An ultrasonic sensor looks out through the nose of a pool robot. This part holds it from behind, inside the hull.

Take the sensor's axis and the back of its flange as datum. The flange is 22.4 mm across and 2 mm thick. It rests on a tube of the outer pod, 23.4 mm across, which comes in through the nose wall. The wall's inner face lies 5.2 mm ahead of the datum on the axis and 4.8 mm ahead at 32 mm to either side. Two pod bosses, 6 mm across and piloted for 2.9 mm screws, end 0.2 mm ahead of the datum, 24 mm left and right of the axis. The pod has no other hold on the wall.

The sensor's lead leaves along the axis and ends in a moulded plug 12.5 mm across, which has to pass. Water stands on both sides, so pressure doesn't load the part. It sees no sun. We need 30,000 a year.

One part can hold both the sensor and the pod if it pulls against the nose wall. So I make a shallow cup, 64 × 29 mm, whose rim stands on the wall round all three openings and whose floor presses on the sensor's flange. The rim follows the wall's bow, or it would touch only at its ends.

The pod's bosses stop 0.2 mm short of the floor. The two screws therefore clamp flange and wall before they seat on the bosses.

The floor is 2.5 mm thick and the walls 2 mm. A 14 mm hole in the middle lets the lead's plug through, so the sensor can be bought with its lead finished.

Out of the sun, ABS is enough. The cup is injection moulded with 1° of draft and pulls straight off its core, with no slide.

The model, in CadQuery:

```python
"""Sensor retainer, drawn in the robot's coordinates: the nose points to -y, and z is up.

The sensor's axis runs along y at x = 0, z = SONAR_Z; the back of its flange lies at y = RETAINER_Y, which is -198.3.
"""

import math
import cadquery as cq

WALL = 2.5
DRAFT = 1  # degrees, on housings
FINE_DRAFT = 0.6  # on ribs, bosses and bores
POD_FACE_Y = -209.3
SONAR_Z = 105.4
SONAR_D = 19.4
SONAR_L, POD_SCREW_X = 9, 24
RETAINER_Y = POD_FACE_Y + SONAR_L + 2
ROOM_ROWS = [(5, 156.6, -202.4, 200.5), (150, 158.1, -204, 202.1)]
NOSE_BOW, TAIL_BOW = 10, 6
LEAD_PLUG_D = 12.5
SMALL = (2.9, 2.2, 3.2, 6, 5.5, 2.4)


def slope(degrees):
    return math.tan(math.radians(degrees))


def level(y):
    """The workplane across the sensor's axis: its x runs along z, its y along x, and it faces +y."""
    return cq.Workplane("ZX", origin=(0, y, SONAR_Z))


def stadium(length, width):
    return cq.Sketch().rect(width, length).vertices().fillet(width / 2 - 0.5)


def post(points, diameter, start, end, draft=FINE_DRAFT):
    """A boss or a core pin: it has that diameter at end, and widens toward start."""
    radius = diameter / 2 + (end - start) * slope(draft)
    return level(start).pushPoints(points).circle(radius).extrude(end - start, taper=draft)


def hull(rows):
    """Straight sides between a bowed nose and a bowed tail."""
    plans = []
    for z, x, nose_y, tail_y in rows:
        plans.append(
            cq.Workplane("XY", origin=(0, 0, z))
            .moveTo(-x, nose_y + NOSE_BOW)
            .threePointArc((0, nose_y), (x, nose_y + NOSE_BOW))
            .lineTo(x, tail_y - TAIL_BOW)
            .threePointArc((0, tail_y), (-x, tail_y - TAIL_BOW))
            .close()
            .val()
        )
    return cq.Workplane(obj=cq.Solid.makeLoft(plans, True))


length, width = 2 * POD_SCREW_X + 16, SONAR_D + 10

pocket = (
    level(-208)
    .placeSketch(stadium(length - 4, width - 4))
    .extrude(RETAINER_Y + 208, taper=DRAFT)
)
lead_hole = post([(0, 0)], LEAD_PLUG_D + 1.5, RETAINER_Y - 1, RETAINER_Y + 4)
screw_holes = post([(0, -POD_SCREW_X), (0, POD_SCREW_X)], SMALL[2], RETAINER_Y - 1, RETAINER_Y + 4)

result = (
    level(-207)
    .placeSketch(stadium(length, width))
    .extrude(RETAINER_Y + WALL + 207, taper=DRAFT)
    .intersect(hull(ROOM_ROWS))
    .cut(pocket)
    .cut(lead_hole)
    .cut(screw_holes)
)
```
